The drive bearing of a linear slide sits in a 62 mm bore that runs through the end block, and on the side without a shaft this bore has to be closed against chips and dust. The slide's side is flat there and 75 mm high, and runs at least 56 mm each way from the bore's axis, which lies 36 mm above the base; nothing stands out of the bore. Two T-slots for M3 nuts run along that side at heights 14 and 61, but the nuts have no hold where the bore cuts the slots, up to 27 mm from the axis. A groove 2 mm wide and 1.5 mm deep also runs along the side, at height 46, and into the bore. We need 1,000 a year, and the part shows on the finished machine.

Nothing loads this part, so a flat plate does the job. I laser-cut it from 4.76 mm 5052 sheet, a stock thickness, tumble it and anodise it blue, since it is in view.

It measures 104 x 73 with 2 mm corners, which leaves a 1 mm margin at the top and bottom of the block. Four 3.4 mm holes take M3 screws into the slots, 47 mm apart in height. Along the block they are 86 mm apart: each nut then sits 43 mm from the axis, well clear of the 27 mm where the bore has cut the slot away. The plate lies flat on the side, without a spigot or gasket. The two slots run into the bore beneath it; the four nuts largely block them against chips, but fine dust would pass. The 2 x 1.5 mm groove runs into the bore too, and no nut blocks it, so small chips would get in there. I therefore have all three plugged with silicone sealant, of the neutral-curing kind, which doesn't corrode the bearing. The groove gets a dab about 5 mm inside each end of the plate before the plate goes on and squeezes it flat. Once the plate is screwed on, the slots are filled from its ends up to the nuts. These six plugs, two in the groove and four in the slots, shut every channel that runs under the plate into the bore.

The part in CadQuery (millimetres):

```python
"""Side cover. Its origin lies in the middle of the outer face, 1.5 above the bore's axis; y points up and z into the slide."""

import cadquery as cq

body_h = 75
slot_z = (14, 61)
clear = {3: 3.4, 4: 4.5, 5: 5.5}
cover_plate_l, cover_plate_h, cover_plate_t, cover_plate_r = 104, 73, 4.76, 2
cover_plate_pitch = 86
cover_plate_spots = [(s * cover_plate_pitch / 2, z - body_h / 2) for s in (-1, 1) for z in slot_z]

# Fitted with silicone sealant in the side's groove and both slots, at each end of the plate
result = (
    cq.Workplane("XY")
    .rect(cover_plate_l, cover_plate_h)
    .extrude(cover_plate_t)
    .edges("|Z")
    .fillet(cover_plate_r)
    .faces(">Z")
    .workplane(origin=(0, 0, cover_plate_t))
    .pushPoints(cover_plate_spots)
    .hole(clear[3])
)
```
